The uppermost cover of a hospital robot closes a shallow round housing with a circuit board and two presence sensors. Heights are from the top of the carrier plate inside.

- The housing's lower half ends 0.5 mm below that level, with an outside radius of 230 mm. Leave a 1 mm seam.
- A 6 mm thick ring stands on the carrier, out to a radius of 226.7 mm, and joins the cover to it.
- Leads rise 34 mm within 80 mm of the axis, and 29 mm out to 170 mm.
- Sensors look out through the edge at the front and the rear. Each is 11.8 mm wide and starts 208 mm from the axis.
- The robot may grow 160 mm above the carrier.
- People rest a hand on it, about 50 N. Wiping fluid must run off.
- 200 a year; tool limit 3,000 EUR.

A wide shallow dome at 200 a year is a case for vacuum forming: one plug, 3 mm ABS, then routing of the rim and the two sensor openings.

The top is crowned and not flat. It rises about 20 mm from its edge to the middle, at a radius near 1.1 m, so fluid runs off and a resting hand meets a stiffer shape than a flat sheet. The crown ends 48 mm above the carrier, which leaves the leads within 80 mm of the axis at least 8 mm below its inner face. At 170 mm that face has come down to 31.7 mm, 2.7 mm over the outer leads. A hand's 50 N press the dome in by 1 to 2 mm, so they stay clear.

A 24 mm radius joins crown and side, gentle enough for the sheet to draw round. The short side wall leans 1.5 degrees to release from the plug. It ends 0.5 mm above the carrier's level, which gives the 1 mm seam, and meets the lower half at 230 mm.

The two openings are 12 mm wide with 3.5 mm corners. They start at 208 mm and run out through the rounded edge, so the sensors look outward.

The part in CadQuery (millimetres):

```python
"""Cap top. z counts from the floor: the top of the carrier is at z = 990."""

import math
import cadquery as cq

RIM_R = 230  # outside, at the seam
WALL = 3
SEAM = 1
BOND = 0.1  # glue line
CAP_SEAM_Z = 990
CAP_TOP_Z = 1038
CAP_DRAFT = 1.5
CAP_EDGE_R = 24
CAP_EDGE_END = 78
CAP_EYE_W, CAP_EYE_R = 12, (208, 236)


def polar(r, azimuth):
    return (r * math.cos(math.radians(azimuth)), r * math.sin(math.radians(azimuth)))


FAR = 1200


def cap_top_body(depth, z0):
    draft = math.radians(CAP_DRAFT)
    centre = cq.Vector(RIM_R - BOND - CAP_EDGE_R, CAP_SEAM_Z + 4)
    arc = [centre + cq.Vector(*polar(CAP_EDGE_R - depth, a)) for a in (CAP_DRAFT, 40, CAP_EDGE_END)]
    edge = centre + cq.Vector(*polar(CAP_EDGE_R, CAP_EDGE_END))
    crown_r = (edge.x**2 + (CAP_TOP_Z - edge.y) ** 2) / (2 * (CAP_TOP_Z - edge.y))
    return (
        cq.Workplane("XZ")
        .moveTo(0, z0)
        .lineTo(arc[0].x + (arc[0].y - z0) * math.tan(draft), z0)
        .lineTo(arc[0].x, arc[0].y)
        .threePointArc((arc[1].x, arc[1].y), (arc[2].x, arc[2].y))
        .radiusArc((0, CAP_TOP_Z - depth), depth - crown_r)
        .close()
        .revolve(360, (0, 0), (0, 1))
    )


cap_eyes = (
    cq.Workplane("XY")
    .pushPoints([(0, s * sum(CAP_EYE_R) / 2) for s in (-1, 1)])
    .rect(CAP_EYE_W, CAP_EYE_R[1] - CAP_EYE_R[0])
    .extrude(FAR)
    .edges("|Z")
    .fillet(3.5)
)

result = (
    cap_top_body(0, CAP_SEAM_Z + SEAM / 2)
    .cut(cap_top_body(WALL, CAP_SEAM_Z - 2))
    .cut(cap_eyes)
)
```
